- Handle and frame of a toy claw driven by a water-filled syringe; 50,000 a year.
- Datum: centre of the rear edge, x toward the jaws.
- It grips four pins with 2.0 mm shanks, knurled to 2.1 mm, at (111, ±15) and (125.8, ±4). Links turn on its top face.
- A syringe lies along x on a 2 mm spacer, axis 7.25 mm above the top face. Its 1.4 mm thick flange has its rear face at x = 42. The lower wing passes the top face 7.7 mm wide, tapers, and ends 11.75 mm below the axis.
- Straps 2 mm wide hold the syringe at x = 8 and 40.
- An upright guide blade, 2.0 to 2.1 mm thick, travels on the centreline between x = 50.7 and 88.
- Thrust: 18 N rearward on the flange at a hard press, and up to 30 N, where the water tube slips off its nozzle; returned through the pins. A 0.2 N object hangs at x = 198.
- The other flat parts are 2 mm basswood plywood. Expect drips.

The frame is flat, so it is laser cut from the same 2 mm plywood as its neighbours. The pin holes are 1.9 mm, 0.1 mm tight on the shanks and 0.2 mm on the crests of their knurl, with at least 2.6 mm of wood round each.

The blade runs in a 2.6 mm slot that continues to x = 101.5, well past its travel. At x = 42 a cross slot, 1.6 by 8 mm, takes the flange's wing and the thrust.

That slot sets the handle's width. At 19 mm, and with strap notches only 0.8 mm deep, 4.9 mm of wood is left each side between slot and notch. Bending there is (30 × 8.25 + 0.2 × 155) / 6.5 mm³ = 43 MPa, the highest in the piece, so the corners of notches and cross slot are rounded to 0.5 mm. This place needs a load test.

Along the grain, basswood breaks at about 60 MPa when dry but at about 34 MPa when soaked, 9 MPa too little; across the grain it is far weaker. So the face grain runs along x, and after cutting, the frame gets a clear, waterproof, toy-safe lacquer on faces and cut edges, which keeps drips out of the wood. Holes and slots are cut larger by twice the thickness of the coat, so their sizes here are those of the lacquered frame. Where the coat is worn through and the wood soaks, the handle can still snap, so the load test must include a wetted frame.

The model, in CadQuery:

```python
"""Base. Its face grain runs along x. Holes and slots have these sizes with the lacquer on."""

import cadquery as cq

SHEET = 2  # basswood plywood, sanded to this or up to 0.1 over
PIN_D = 2
GRIP_HOLE_D = PIN_D - 0.1  # 0.2 tight on the crests of the pins' knurl
SLOT_PLAY = 0.2  # of the flange in the cross slot
HANDLE_W, CORNER_R = 19, 3
EAR_X, EAR_END_X, EAR_Y = 107.3, 115, 18.6
NOSE_X, NOSE_Y = 129.4, 5.8
CRANK_PIVOT, LINK_PIVOT = (111, 15), (125.8, 4)
GUIDE_END_X, GUIDE_W = 101.5, 2.6  # the slot runs back to the flange
TIE_XS = (8, 40)
NOTCH_W = 3
BASE_NOTCH_DEPTH, INNER_R = 0.8, 0.5  # shallow and rounded, since the claw hangs on the wood beside the cross slot
FLANGE_X = 42
CROSS_SLOT_W = 8  # takes the end of the flange's lower wing
FLANGE_T = 1.4


def mirrored(half):
    return [*half, *((x, -y) for x, y in reversed(half))]


def tie_notches(depth):
    return (
        cq.Workplane("XY")
        .pushPoints([(x, side * HANDLE_W / 2) for x in TIE_XS for side in (1, -1)])
        .box(NOTCH_W, 2 * depth, SHEET, centered=(True, True, False))
        .edges("|Z")
        .fillet(INNER_R)
    )


handle = (
    cq.Workplane("XY")
    .box(EAR_X, HANDLE_W, SHEET, centered=(False, True, False))
    .edges("|Z and <X")
    .fillet(CORNER_R)
)
head = (
    cq.Workplane("XY")
    .polyline(mirrored([(EAR_X, EAR_Y), (EAR_END_X, EAR_Y), (NOSE_X, NOSE_Y)]))
    .close()
    .extrude(SHEET)
    .edges("|Z")
    .fillet(CORNER_R)
)

# guide slot, and the cross slot for the flange
guide_slot = cq.Workplane("XY", origin=(FLANGE_X, 0, 0)).box(
    GUIDE_END_X - FLANGE_X, GUIDE_W, SHEET, centered=(False, True, False)
)
cross_slot = (
    cq.Workplane("XY", origin=(FLANGE_X, 0, 0))
    .box(FLANGE_T + SLOT_PLAY, CROSS_SLOT_W, SHEET, centered=(False, True, False))
    .edges("|Z")
    .fillet(INNER_R)
)

base = (
    handle.union(head)
    .cut(tie_notches(BASE_NOTCH_DEPTH))
    .cut(guide_slot)
    .cut(cross_slot)
    .faces(">Z")
    .workplane(origin=(0, 0, 0))
    .pushPoints(mirrored([CRANK_PIVOT, LINK_PIVOT]))
    .hole(GRIP_HOLE_D)
)

result = base
```
